Under the deck of a small walking robot, a cross wall has to carry the servo that tilts the middle legs. Take y from the robot's centreline and z from the floor. The deck lies at z 71 to 74 and has a slot 3.1 mm wide and 16.5 mm long, centred at y 0. Two 3 mm side rails have inner faces at y ±29 and reach down to z 58; each has a slot 3.1 mm wide and 6.5 mm high, centred at z 65.

The servo case is 40.4 × 19.8 mm, centred at y 0, z 57.5, and must come in from below. Its lugs have holes at y ±24, z 62.5, for M3 screws. The servo can stall at 0.34 N m on fresh cells. Its arm hangs down, holds a rod 7 mm from the shaft and swings 45 degrees each way. There the lever is only 4.95 mm, so the rod pulls sideways with up to 69 N, at z 52.5 and 20 mm behind the wall. The robot is used indoors, its works should be visible, and ten are built a year.

The rod's pull is the main load: 69 N sideways is 34.5 N on each screw, and as the rod runs 10 mm below the screws, each also takes 14 N up or down, together 37 N across it. The pull's 20 mm lever over lug holes 48 mm apart adds about 29 N along them. A 3 mm wall of clear polycarbonate takes that and tolerates the clamped screws. It is routed flat.

The wall fills the space between the rails and under the deck, 58 × 13 mm. A 14 mm tab goes up into the deck and a 4 mm high tenon into each rail, all 3 mm long, so they end flush and place the wall before it is bonded. Round reliefs at their roots let the shoulders seat.

The notch for the case is 40.8 mm wide and open below, so the servo drops out for service. Its top is at z 67.6, which leaves a strip only 3.4 mm high. That strip is thin by itself but is bonded to the deck through the tab. Two 3.4 mm holes take the screws.

CAD program (CadQuery, mm):

```python
"""Bulkhead, drawn flat: x is the robot's y, from its centreline, and y is its z, from the floor."""

from math import sqrt
import cadquery as cq

LEFT, RIGHT = -1, 1
SHEET = 3
DECK_TOP = 74
DECK_W = 58
DECK_UNDER = DECK_TOP - SHEET
RAIL_BOTTOM = 58
RAIL_IN = DECK_W / 2
RAIL_OUT = RAIL_IN + SHEET
TAB_W = 14
TENON_H = 4
TENON_Z = 65
CORNER_R = 1.25  # what the router leaves in an inside corner
M3_CLEAR = 3.4
SERVO_L = 40.4
SERVO_W = 19.8
LUG_PITCH = 48
LUG_ROWS = 10
SERVO_Z = 57.5
SERVO_PLAY = 0.2
LUG_Z = SERVO_Z + LUG_ROWS / 2
NOTCH_L, NOTCH_TOP = SERVO_L + 2 * SERVO_PLAY, SERVO_Z + SERVO_W / 2 + SERVO_PLAY


def root_reliefs(x, y, wide, way):
    """The centres of the router's reliefs on both sides of a tab's root; the tab points along way, +1 or -1 in y."""
    inset = CORNER_R / sqrt(2)
    return [(x + i * (wide / 2 + inset), y + way * inset) for i in (-1, 1)]


# carries the centre servo
plate = cq.Workplane("XY").moveTo(0, (RAIL_BOTTOM + DECK_UNDER) / 2).rect(DECK_W, DECK_UNDER - RAIL_BOTTOM).extrude(SHEET)
tab = cq.Workplane("XY").moveTo(0, DECK_UNDER).rect(TAB_W, 2 * SHEET).extrude(SHEET)
tenons = cq.Workplane("XY").moveTo(0, TENON_Z).rect(2 * RAIL_OUT, TENON_H).extrude(SHEET)
reliefs = root_reliefs(0, DECK_UNDER, TAB_W, 1) + [
    (x, y) for side in (LEFT, RIGHT) for y, x in root_reliefs(TENON_Z, side * RAIL_IN, TENON_H, side)
]
notch = (
    cq.Workplane("XY")
    .moveTo(0, NOTCH_TOP - SERVO_W / 2)
    .rect(NOTCH_L, SERVO_W)
    .extrude(SHEET)
    .edges("|Z")
    .fillet(CORNER_R)
)

result = (
    plate.union(tab)
    .union(tenons)
    .cut(cq.Workplane("XY").pushPoints(reliefs).circle(CORNER_R).extrude(SHEET))
    .cut(notch)
    .cut(
        cq.Workplane("XY")
        .pushPoints([(-LUG_PITCH / 2, LUG_Z), (LUG_PITCH / 2, LUG_Z)])
        .circle(M3_CLEAR / 2)
        .extrude(SHEET)
    )
)
```
